- The spinning weapon of a 150 g combat robot: it turns flat above the nose and strikes with its ends.
- It sits on an 11 mm knurled seat round an M5 stud, clamped from above by 15 mm washers and a nut.
- Speed 7,800 rpm, anticlockwise seen from above; motor torque up to 0.066 N m.
- It must store at least 12 J at that speed and weigh no more than 25 g.
- The robot's body curves round it at a radius of 83 mm from the stud.
- It closes on opponents at 0.9 m/s.
- For safety in the pits, a vertical 3 mm pin, 18.4 mm from the stud's axis, must be able to lock it.
- Sudden dead stops are normal. A bent bar may be replaced.
- One a year.

Energy against mass decides the bar. In titanium grade 5 (Ti-6Al-4V), 150 long and 2 thick, it weighs 22 g and holds ½ × (0.022 × 0.150² / 12) × 817² = 13.8 J. Steel would weigh 38 g; aluminium would hold about 8 J.

Fourteen windows in each 22 wide arm remove 27% of it; solid, the bar would weigh 30 g. The outer edges stay whole, where they resist bending best. The first square, 4.5 wide, takes the locking pin.

Each tip has a 5 mm tooth on its leading edge. Two teeth at 130 turns a second advance 0.9 / 260 = 3.5 mm between strikes, so the full bite lands on the tooth. The arms are set 2.5 to their trailing side, so tooth and trailing corner share one radius of 76.1, 6.9 clear of the body.

Outline, windows and bore are laser cut in one setting for balance; the bore is reamed to 5.1. A dead stop bends an arm above 880 MPa × 132 mm³ / 63 mm = 1,840 N on the tooth. The robot's parts list still names titanium grade 2, which yields at about 275 MPa and would bend at 576 N; it must be changed to grade 5 before the bar is ordered.

The model, in CadQuery:

```python
"""Bar."""

import cadquery as cq

LEAD_IN = 0.3
BAR_L, BAR_T, ARM_W, ARM_OFF, TOOTH = 150, 2, 22, 2.5, 5
BAR_CORNER = 0.5
TOOTH_LAND = 1.5
BAR_BORE = 5.1  # reamed, to centre on the M5 shaft
PITCH, SQUARE, SQUARES, FIRST_SQUARE = 15, 4.5, 4, 18.25
ROW_H, ROW_SLOPE, ROW_FROM, ROW_TO = 5.5, 3.2, 11, 70


def bar_outline():
    lead, trail = ARM_W / 2 - ARM_OFF, ARM_W / 2 + ARM_OFF
    arm = [(0, -trail), (BAR_L / 2, -trail), (BAR_L / 2, lead + TOOTH), (BAR_L / 2 - TOOTH_LAND, lead + TOOTH), (BAR_L / 2 - TOOTH_LAND - TOOTH, lead), (2 * ARM_OFF, lead)]
    outline = cq.Workplane("XY").polyline(arm + [(-x, -y) for x, y in arm]).close().extrude(BAR_T)
    return outline.edges("|Z").fillet(BAR_CORNER)


def bar_windows():
    """The fourteen windows of each arm: a row of squares between two rows of hexagons, whose end ones are cut short."""
    half, near, far = (PITCH - SQUARE) / 2, SQUARE / 2, SQUARE / 2 + ROW_H
    side = [(half - ROW_SLOPE, near), (half, near + ROW_SLOPE), (half, far)]
    hexagon = side + [(-x, y) for x, y in side[::-1]]

    row = cq.Workplane("XY")
    for k in range(SQUARES + 1):
        middle = FIRST_SQUARE + (k - 0.5) * PITCH
        row = row.polyline([(middle + x, y) for x, y in hexagon]).close()
    rows = row.extrude(BAR_T).mirror("XZ", union=True)

    span = (
        cq.Workplane("XY")
        .box(ROW_TO - ROW_FROM, ARM_W, BAR_T, centered=(False, True, False))
        .translate((ROW_FROM, 0, 0))
    )
    squares = (
        cq.Workplane("XY")
        .pushPoints([(FIRST_SQUARE + k * PITCH, 0) for k in range(SQUARES)])
        .rect(SQUARE, SQUARE)
        .extrude(BAR_T)
    )
    arm = (
        rows.intersect(span)
        .union(squares)
        .edges("|Z")
        .fillet(BAR_CORNER)
        .translate((0, -ARM_OFF, 0))
    )
    return arm.union(arm.rotate((0, 0, 0), (0, 0, 1), 180))


result = (
    bar_outline()
    .cut(bar_windows())
    .faces("<Z")
    .workplane(origin=(0, 0, 0))
    .cskHole(BAR_BORE, BAR_BORE + 2 * LEAD_IN, 90)
)
```
